A hydraulic valve's relief pressure is set by an M12 screw that sticks out through a lock nut. The screw needs a cover that discourages tampering and keeps dirt and rain out of the hexagon socket in its end.

- Datum: the outer face of the lock nut, flat and 17.5 mm across.
- The screw, with M12 x 1.75 thread, projects 14 mm from it at the delivered setting, and from 11.8 to 18 mm over the whole adjustment. The cover must fit at every setting.
- It goes on after the pressure has been set and locked. A fitter takes it off by hand to reset the valve, then puts it back.
- It must stay on a vibrating machine. It carries no other load.
- A solenoid's flat side stands 15.2 mm from the screw's axis.
- Outdoor use, with splashes of mineral oil, on metal between -20 and +80 °C.
- 2,000 a year.

The cover has to hold on a bare thread, come off by hand and suit a screw whose length varies by 6.2 mm. A soft cap that grips the thread's crests does this without a fastener. It is injection moulded in orange LDPE, which stretches easily and withstands splashes of mineral oil.

The mouth is 12.3 mm wide, so it starts freely over the 12 mm screw. The bore narrows to 11.8 mm at 2 mm depth and to 11.45 mm at its end. On the longest screw the cap stretches by up to 0.53 mm, or 0.53 / 11.47 = 4.6%.

The bore is 18.8 mm deep, which leaves 0.8 mm beyond the screw at its lowest setting. The side wall is about 1.2 mm, like the closed end, and thins to 0.95 mm at the mouth. Beyond the mouth, inside and outside both taper by 0.6° a side and nothing is undercut, so a plain mould with one core pin is enough.

Grip after long spells at 80 °C and in sunlight is to be tested.

The model, in CadQuery:

```python
"""Guard cap."""

from math import radians, tan
import cadquery as cq

MOULD_DRAFT = 0.6
SLOPE = tan(radians(MOULD_DRAFT))
SET_D = 12
GUARD_D, GUARD_L, GUARD_WALL = 14.2, 20, 1.2


def turned(outline):
    """Revolves an outline of (diameter, z) about Z."""
    points = [(0, outline[0][1]), *((d / 2, z) for d, z in outline), (0, outline[-1][1])]
    return cq.Workplane("XZ").polyline(points).close().revolve(360, (0, 0), (0, 1))


GUARD_BORE = [(SET_D + 0.3, 0), (SET_D - 0.2, 2), (SET_D - 0.55, GUARD_L - GUARD_WALL)]  # it stretches over the screw's thread

result = (
    turned([(GUARD_D, 0), (GUARD_D - 2 * GUARD_L * SLOPE, GUARD_L)])
    .faces(">Z").edges().fillet(1)
    .cut(turned(GUARD_BORE))
)
```
